A drone's arm is a carbon square tube, 15 mm outside and 13 inside, clamped between two 1.5 mm plates. The block fills the tube's root so that the clamp can't crush it, and gives the fasteners something to hold.

From the tube's inner end, on its centre line:
- M3 × 8 screws at 5 and 23 mm, through both plates, heads outside;
- a 4 mm spring pin at 14 mm, through everything.

Three motor wires, each 1.8 mm, already lie stacked against one flank when the block goes in from the end. It is the same flank in every arm: the right-hand one, looking outward from the tube's inner end.

The rotor lifts 13 N, 262 mm outboard of the pin. A bad landing puts 20 N sideways at a foot 184 mm below the arm and 143 mm outboard of the pin. The aircraft flies outdoors. Four per aircraft, 800 a year.

The clamp load must pass from plate to plate through metal, while the wires need a way past. That makes an I-section: a 6 mm web in the middle and a channel 3.4 deep and 10 high on each flank. Three stacked wires need 5.4 of that height. Two equal channels let the block go in either way up.

The block is 12.8 square, which leaves 0.1 for adhesive on each side in the 13 mm tube. It is 30 long, so it covers both screws and the pin. Its end edges have 0.6 chamfers to lead it in.

Each screw passes 2.6 of plate, wall and glue and holds in 5.4 of thread. The upper and lower screws share one tapped hole and stay 2 apart. The web is thinnest at the pin, with 1 mm on each side.

6061 is milled from both flanks, drilled and tapped in a jig, then anodised before it is bonded. Plain metal isn't enough: nothing holds the 0.1 gap open, so the block could lie bare against the carbon on one side and corrode in the wet. The film is about 0.01 thick and only half of that stands proud, so the glue gap and the threads have room for it.

The model, in build123d:

```python
"""Root block. Slid in beside the wires and bonded, so that screws and pin bear on metal; its two channels are then stopped with sealant

It is anodised after tapping, since it can touch the carbon.

The origin is the block's centre, 16 mm from the tube's inner end, and x points outboard. The places named AT count from the aircraft's axis, 49 mm inboard of that end.
"""

from build123d import *

ROOT_SCREWS_AT = (54, 72)
ROOT_AT, ROOT_L, ROOT_W, ROOT_H = 65, 30, 12.8, 12.8
ROOT_WEB, ROOT_CHANNEL, ROOT_LEAD = 6, 10, 0.6
ROOT_PIN_AT = 63
ROOT_PIN_D = 4

with BuildPart() as block:
    Box(ROOT_L, ROOT_W, ROOT_H)
    chamfer(block.edges().filter_by(Axis.Y), ROOT_LEAD)
    with Locations((0, ROOT_W / 2), (0, -ROOT_W / 2)):
        Box(ROOT_L, ROOT_W - ROOT_WEB, ROOT_CHANNEL, mode=Mode.SUBTRACT)
    with Locations(*[(at - ROOT_AT, 0) for at in ROOT_SCREWS_AT]):
        Hole(3 / 2)
    with Locations((ROOT_PIN_AT - ROOT_AT, 0)):
        Hole(ROOT_PIN_D / 2)

result = block.part
```
